- Displaces air in one channel of a 96-channel pipetting head. Yearly need: 19,200.
- Datum: the top of the piston's head with the piston at its lowest; distances run downward. It rises 27 mm from there.
- A carrier plate lifts it by its head, in a recess 6.4 mm wide and 2.06 mm deep over a 4.2 mm hole. A cover closes the recess.
- Guide hole: 4.03 mm, from 5.9 to 9.9 mm.
- Seal: O-ring 4 x 1.5 in a 6.5 mm seat, from 9.9 to 11.8 mm. The piston enters it from above and must never leave it in use.
- Cylinder: 4.2 mm bore, ending 41.4 mm down.
- Force: up to 11.5 N either way.
- Greased, in moist air over aqueous samples.

Two ends of the stroke fix the length. Fully raised, the full diameter must still reach below the seal's seat, which then lies 38.8 mm under the head's top. Fully lowered, the end must stay above 41.4 mm. A length of 41 mm with a 1 mm tapered end meets both: 1.2 mm of full shank remains under the seat, and 0.4 mm of air under the tip.

The shank is 4 mm, to run in the guide and squeeze the ring by 17 %. Its end tapers to 3.2 mm. The seated ring is about 3.5 mm inside, so the piston enters without cutting it.

The head is 6 mm wide and 2 mm thick, which leaves 0.06 mm of end play in the recess. Both its faces are ground, so all pistons start together.

At 19,200 a year the head is upset cold from wire; turning from 6 mm bar would waste over half the bar. The shank is then ground for the seal. Stainless steel 316 resists salty moisture.

The part in CadQuery (millimetres):

```python
"""Piston."""

import cadquery as cq

PISTON_D = 4
PISTON_L = 41
PISTON_HEAD = (6, 2)
PISTON_POINT = (3.2, 1)

r, head = PISTON_D / 2, PISTON_HEAD[0] / 2
piston = (
    cq.Workplane("XZ")
    .polyline([
        (0, 0),
        (head - 0.2, 0),
        (head, -0.2),
        (head, -PISTON_HEAD[1]),
        (r, -PISTON_HEAD[1]),
        (r, PISTON_POINT[1] - PISTON_L),
        (PISTON_POINT[0] / 2, -PISTON_L),
        (0, -PISTON_L),
    ])
    .close()
    .revolve(360, (0, 0, 0), (0, 1, 0))
)

result = piston
```
